A vacuum blower of 2.3 kg stands on three lugs above the deck of a climbing robot. This part holds up the front lug.

- The lug's underside is 30.5 mm above the deck. Its pad is 16 mm across, with a 5.5 mm hole.
- An M5 screw runs from the lug straight down into a threaded insert, which sits in a 7 mm hole in the deck on the same axis.
- The screw clamps with about 1 kN when tightened, and is secured with thread lock.
- The blower runs at some 20,000 rpm, and the robot may hang on a wall or overhead.
- Salt spray and rain reach the part.

Yearly need: 12.

The part only has to keep 30.5 mm between deck and lug under the screw's clamp, and not corrode. A plain sleeve of acetal does that, turned from 14 mm rod.

The bore is 5.5 mm, to clear the M5 screw. The outside is 12 mm, which stays inside the 16 mm pad. The tightest place is the foot, because the deck has a 7 mm hole there. Between that hole and the 0.4 mm chamfer at the rim, about 60 mm² remain: 1,000/60 = 17 MPa, which acetal bears without yielding. It does creep under a lasting clamp, so the screw may lose half of its 1 kN over the months. What is left still far exceeds the blower's weight of 23 N, and the thread lock keeps the screw from backing out.

All edges are broken by 0.4 mm, so either end may go down.

The part in CadQuery (millimetres):

```python
"""Front spacer."""

import cadquery as cq

CLEAR = {3: 3.4, 4: 4.5, 5: 5.5, 6: 6.6, 10: 10.5, 12: 13}
DECK_TOP = 215
BLOWER_Z = 223.5
LUG_Z = 22
POST_SPACER_D = 12
outer = POST_SPACER_D
inner = CLEAR[5]
length = BLOWER_Z + LUG_Z - DECK_TOP
edge = 0.4

result = (
    cq.Workplane("XY")
    .circle(outer / 2)
    .circle(inner / 2)
    .extrude(length)
    .edges("%CIRCLE")
    .chamfer(edge)
)
```
